A return spring pushes the left finger of a gripper open, so that the drive's play always lies on one side. Seen from the front with the finger's pivot as origin, it sits round a 7.2 mm hub and, at its rear end, a bush's flange 7.5 mm across and 0.6 mm thick, in a space 4.5 mm long and 11.2 mm across. One end bears down on a fixed 3 mm post, 6 mm to the right and 6.15 mm below. The other lifts a 3 mm post on the finger's lever, at 12 mm radius, which swings from 24° above level when open to 26° below when shut. At least 15 N mm is needed when open, and no more than 40 N mm when shut, since the motor has to overcome it. Yearly need: 800.

The moment may grow no more than 2.7 times over 50° of swing, so the spring must be soft and already wound when the finger is open. It is a torsion spring of 0.7 mm steel wire, with about 4.5 turns on a mean diameter of 8.6 mm.

The legs give as much as another 0.23 of a turn, so its rate is 206,000 × 0.7⁴ / (64 × 8.6 × 4.76) = 19 N mm per radian. Wound about 57° when open, it gives some 19 N mm, and about 36 N mm when shut. Bending stress is then 32 × 36 / (π × 0.7³) = 1,070 MPa, which calls for hard-drawn spring wire.

Closing the finger tightens the coil. Its inside starts at 7.9 mm, shrinks to 7.66 mm when shut, and stays clear of the hub and the flange. The model shows the spring as fitted, wound 60°. It must be coiled with 60° less from leg to leg: 4.36 turns on a mean diameter of 8.93 mm. A pitch of 0.75 mm keeps the turns just apart and the coil about 4.1 mm long. Straight legs of 7.5 and 11.5 mm reach the two posts.

The model, in build123d:

```python
"""Left spring, as fitted with the finger at LEAN: wound 60 degrees from its free shape.

The origin is on the pivot's axis, at the coil's rear end. Seen from the front, +x points down, +y right and +z at the viewer.
"""

import math
from build123d import *

LEAN = 15.2  # of the finger as drawn, outward from upright; its lever then stands LEAN + LEVER_RISE above level
LEVER_RISE = 6.5
WIRE_D = 0.7
COIL_R = 4.3
COIL_PITCH = 0.75
SPRING_LEGS = (7.5, 11.5)
POST_D = 3
LEVER_POST_R = 12
POST_OFFSET = COIL_R + (WIRE_D + POST_D) / 2


def polar(radius, angle, centre=(0, 0)):
    return centre[0] + radius * math.cos(math.radians(angle)), centre[1] + radius * math.sin(math.radians(angle))


COIL_ANGLE = 4 * 360 + 270 - LEVER_RISE - LEAN - math.degrees(math.acos(POST_OFFSET / LEVER_POST_R))  # from leg to leg


def spring_points():
    """The spring's tips, and between them the ends of its coil, which starts on +x and rises along z."""
    start, end = Vector(COIL_R, 0, 0), Vector(*polar(COIL_R, COIL_ANGLE), COIL_PITCH * COIL_ANGLE / 360)
    return start - Vector(0, SPRING_LEGS[0]), start, end, end + Vector(*polar(SPRING_LEGS[1], COIL_ANGLE + 90))


def make_right_spring():
    foot, start, end, tip = spring_points()
    with BuildPart() as spring:
        with BuildLine() as path:
            Line(foot, start)
            Helix(COIL_PITCH, end.Z, COIL_R)
            Line(end, tip)
        with BuildSketch(Plane(foot, z_dir=start - foot)):
            Circle(WIRE_D / 2)
        sweep(path=path.wire())
    return spring.part


with BuildPart() as spring:
    mirror(make_right_spring(), Plane.XZ)

result = spring.part
```
